- A rod antenna has to ride beside a drone's motor mount, parallel to the arm.
- Datum: where the rotor's axis crosses the arm's; x outward, y to the side, z up.
- Antenna: 20 mm across, 242 mm long, 60 g. Its axis runs at y = -36, z = -22, from x = -160 to 82.
- The motor mount has a flat foot, its underside at z = -38, from x = -26 to 30. Two M3 threads at x = -19 and 23, y = -16 are free, open from below.
- The mount's flank is at y = -22.4. Bolt heads on it reach down to z = -3.5.
- Rotor wash, vibration and rain.
- One an aircraft: 100 a year.

With only 60 g to carry, stiffness and clearance shape this bracket, not strength. A hundred a year of such a stepped form suit nylon powder printing.

A 4 mm sole lies under the foot and takes both M3 screws from below. From its edge an 8 mm web rises to a sleeve round the antenna. All but the web run the foot's full 56 mm, which gives the long rod a good hold against rocking.

The sleeve is 25 mm outside and 20.5 mm inside: walls of 2.25 mm, and 0.25 mm all round for adhesive. Its side comes to y = -23.5, so it clears the motor mount by 1.1 mm. Its top is 6 mm below the bolt heads.

A small chamfer at the outer mouth guides the rod in. Printed with the sleeve upright, the bore comes out round, but powder printing holds its size only to about 0.3 mm either way. A bore of 20.2 mm could come out at 19.9 mm, too tight for the rod. One of 20.5 mm comes out between 20.2 and 20.8 mm: that leaves 0.1 to 0.4 mm all round, for a gap-filling adhesive.

The part in FreeCAD (millimetres):

```python
"""Rod bracket. A sole under the motor mount's foot, and a web that rises from it to a sleeve beside the mount."""

import FreeCAD as App
import Part
from FreeCAD import Vector

LEFT = Vector(-1, 0, 0)
CLEAR = {3: 3.4, 4: 4.5, 5: 5.5, 6: 6.6}
LEAD_IN = 0.5
FOOT_X = (-26, 30)
FOOT_Z = -38
FOOT_HOLES = [(x, y) for x in (-19, 23) for y in (-16, 16)]
ROD_AT = (-36, -22)
ROD_D = 20
BOND = 0.5  # on the diameter; powder printing may take 0.3 of it


def block(x0, x1, y0, y1, z0, z1, corner=0):
    """A box between its faces, with the edges along Z rounded."""
    box = Part.makeBox(abs(x1 - x0), abs(y1 - y0), abs(z1 - z0), Vector(min(x0, x1), min(y0, y1), min(z0, z1)))
    if corner:
        upright = [e for e in box.Edges if e.BoundBox.ZLength > abs(z1 - z0) / 2]
        box = box.makeFillet(corner, upright)
    return box


def rod(a, b, d, d_end=None):
    """A cylinder or a cone from a to b."""
    run = b - a
    if d_end:
        return Part.makeCone(d / 2, d_end / 2, run.Length, a, run)
    return Part.makeCylinder(d / 2, run.Length, a, run)


def mouth(at, inward, d, size=LEAD_IN):
    """The lead-in chamfer of a bore."""
    return rod(at, at + inward * size, d + 2 * size, d)


(y, z), (x0, x1) = ROD_AT, FOOT_X
start, end = Vector(x0, y, z), Vector(x1, y, z)

sole = block(x0, x1, -10, y - 4, FOOT_Z - 4, FOOT_Z, corner=3)
web = block(x0 + 3, x1 - 3, y + 4, y - 4, FOOT_Z, z)
sleeve = rod(start, end, ROD_D + 5)
bracket = sole.fuse(web).fuse(sleeve).removeSplitter()

bracket = bracket.cut(rod(start, end, ROD_D + BOND))
bracket = bracket.cut(mouth(end, LEFT, ROD_D + BOND))
for u, v in FOOT_HOLES[::2]:
    bracket = bracket.cut(rod(Vector(u, v, FOOT_Z - 4), Vector(u, v, FOOT_Z), CLEAR[3]))

result = bracket.removeSplitter()
Part.show(result)
```
